- Carries one motor of a small quadcopter and hides its wires. 4,800 a year.
- Datum: x outward from the craft's centre, y across, on the arm's centreline.
- Held between two flat plates 25 mm apart by 7.4 mm dowels at (78, 7) and (126, -7), running from plate to plate. Two nuts stand 1.5 mm out of the lower plate at (102, ±8), 5.6 mm across.
- The battery bay leaves room from x = 68.5 outward.
- Motor on top, axis at x = 275: M3 threads at 45° to the arm, opposite pairs 16 and 19 mm apart. Its turning shaft, 4 mm across, ends level with the arm's top face. Its leads come down at x = 264.5 through a grommet for a 7 mm hole in a 1 mm wall.
- An end cap plugs in at x = 291. Its barb, 2.4 mm wide, catches the bottom wall at x = 277.5.
- Three 1.8 mm and two 1 mm wires run inside.
- Load: 15 N upward at the motor. Outdoors, drizzle.

A square tube fills the 25 mm gap, gives the motor a flat seat and hides the wires, so stock 6063-T6 tube with a 1 mm wall does the whole job. It is sawn from x = 70 to 291, drilled and anodised.

Bending is slight. At the outer dowel, 15 N × 149 mm over 566 mm³ of drilled section is 4 MPa.

The holes do the rest. Both walls have 7.5 mm holes for the dowels. The top has four 3.4 mm motor holes, an 8 mm relief that keeps the turning shaft's end off the wall, and the 7 mm grommet hole. The motor screws go in from inside, so the bottom wall has a 6.2 mm hole under each for the screw and key. The same size clears the two plate nuts, and a last one at x = 275 catches the cap's barb. Both side walls stay whole. No wire, screw or key needs a way through them, and even one 6 mm hole at x = 255 would let drizzle in and mean drilling a third face.

The model, in FreeCAD:

```python
"""Arm."""

import math
import FreeCAD as App
import Part
from FreeCAD import Vector

M3_CLEAR = 3.4
TUBE, TUBE_R = 25, 0.5
TUBE_WALL = 1  # drawn tube, within 0.1 across its flats
ARM_TIP = 291
MOTOR_AT = 275
ARM_ROOT = 70
ARM_BOLTS = ((78, 7), (126, -7))
SLEEVE_HOLE = 7.5
MOTOR_HOLES = [(span / 2 * math.cos(math.radians(a)), span / 2 * math.sin(math.radians(a))) for span, a in ((16, 45), (19, 135), (16, 225), (19, 315))]  # the 16 x 19 M3 motor face
SHAFT_RELIEF, TOOL_HOLE = 8, 6.2
GROMMET_HOLE = 7
LEAD_OFFSET = 10.5
LATCH_HOLE = 6.2
CLAMP_AT = 102
CLAMP_SCREWS = [(CLAMP_AT, side * 8) for side in (-1, 1)]


def arm_holes():
    """x, y, diameter, and 1 for the top wall or -1 for the bottom wall."""
    motor = [(MOTOR_AT + x, y) for x, y in MOTOR_HOLES]
    return [*[(*at, M3_CLEAR, 1) for at in motor], *[(*at, SLEEVE_HOLE, 1) for at in ARM_BOLTS], (MOTOR_AT - LEAD_OFFSET, 0, GROMMET_HOLE, 1),
            (MOTOR_AT, 0, SHAFT_RELIEF, 1), *[(*at, SLEEVE_HOLE, -1) for at in ARM_BOLTS], *[(*at, TOOL_HOLE, -1) for at in motor + CLAMP_SCREWS], (MOTOR_AT, 0, LATCH_HOLE, -1)]


length = ARM_TIP - ARM_ROOT
bore = TUBE - 2 * TUBE_WALL

arm = Part.makeBox(length, TUBE, TUBE, Vector(ARM_ROOT, -TUBE / 2, -TUBE / 2))
arm = arm.makeFillet(TUBE_R, [e for e in arm.Edges if e.Length > TUBE + 1])  # the four long edges
arm = arm.cut(Part.makeBox(length, bore, bore, Vector(ARM_ROOT, -bore / 2, -bore / 2)))
for x, y, d, side in arm_holes():
    arm = arm.cut(Part.makeCylinder(d / 2, TUBE, Vector(x, y, 0), Vector(0, 0, side)))

result = arm
Part.show(result)
```
